- Closes one end of a gripper jaw's guide, so that the roller cage beside the jaw can't creep out.
- Datum: the M3 thread in the jaw's end face. Y points away from the housing wall, Z up, mm.
- Jaw end face: Y −4.75 to 5.25. A ledge, 1 deep, lies at Z −9.
- Roller cage: 0.8 thick, centred at Y −5.25, 16 high.
- Housing wall at Y −5.75, with two 90° grooves at Z ±5, their roots at about Y −7.0. The plate moves along this wall and must not touch it.
- Channel floor at Z 9.4; a 1 mm chamfer fills its corner with the wall. The neighbouring jaw begins at Y 6.25, and the roller cage between the two jaws, which the plate passes, at Y 5.35.
- Load: only the cage's creep. Open to workshop air, unpainted.
- Number needed: 6,000 a year, four per gripper.

A flat part needed 6,000 times a year suits a compound die, which pierces and blanks it in one stroke from 1 mm strip. Stainless 304 needs no coating in the open channel, and tumbling takes off the burr.

The plain edge lies 5.1 mm from the screw and overlaps the cage by only 0.25 mm. Two points therefore reach on into the wall's grooves, to 6.3 mm, right across the cage's thickness. They have the grooves' 90° shape with tips rounded to R0.5, and stay clear of the steel.

The plate is 18 mm high with its 3.2 mm hole in the middle, so its lower edge stands on the jaw's ledge. One screw is then enough, as the ledge keeps the plate from turning into the wall. The outline is symmetrical about the hole's level, so it fits either way up.

The part in CadQuery (millimetres):

```python
"""End plate. Keeps the outer cage in; origin on the screw, in the jaw's end face. X here is the brief's Y, Y is its Z, and Z points out of the jaw."""

import math
import cadquery as cq

CHANNEL_W = 23
ROW = 5
OUTER_D = 2.5
GAP = 1  # between jaw and wall, and between the jaws
OUTER_Y = (CHANNEL_W - GAP) / 2
END_Y = -CHANNEL_W / 4  # of the end plates and their screws
PLATE_W, PLATE_H, PLATE_T, PLATE_R = 10.2, 18, 1, 0.8
PLATE_HOLE = 3.2  # ISO 273 fine
POINT_GAP, POINT_R = 0.5, 0.5  # the plate's two points reach into the wall's raceways
POINT_X = OUTER_Y + END_Y + OUTER_D / math.sqrt(2) - POINT_GAP

points = (
    cq.Workplane("XY")
    .pushPoints([(-PLATE_W / 2, ROW), (-PLATE_W / 2, -ROW)])
    .polygon(4, 2 * (POINT_X - PLATE_W / 2))
    .extrude(PLATE_T)
)

result = (
    cq.Workplane("XY")
    .rect(PLATE_W, PLATE_H)
    .extrude(PLATE_T)
    .edges("|Z")
    .fillet(PLATE_R)
    .union(points)
    .edges("|Z")
    .filter(lambda e: e.Center().x < 0 and abs(e.Center().y) < PLATE_H / 2 - 2 * PLATE_R)
    .fillet(POINT_R)
    .faces(">Z")
    .workplane(origin=(0, 0, 0))
    .hole(PLATE_HOLE)
)
```
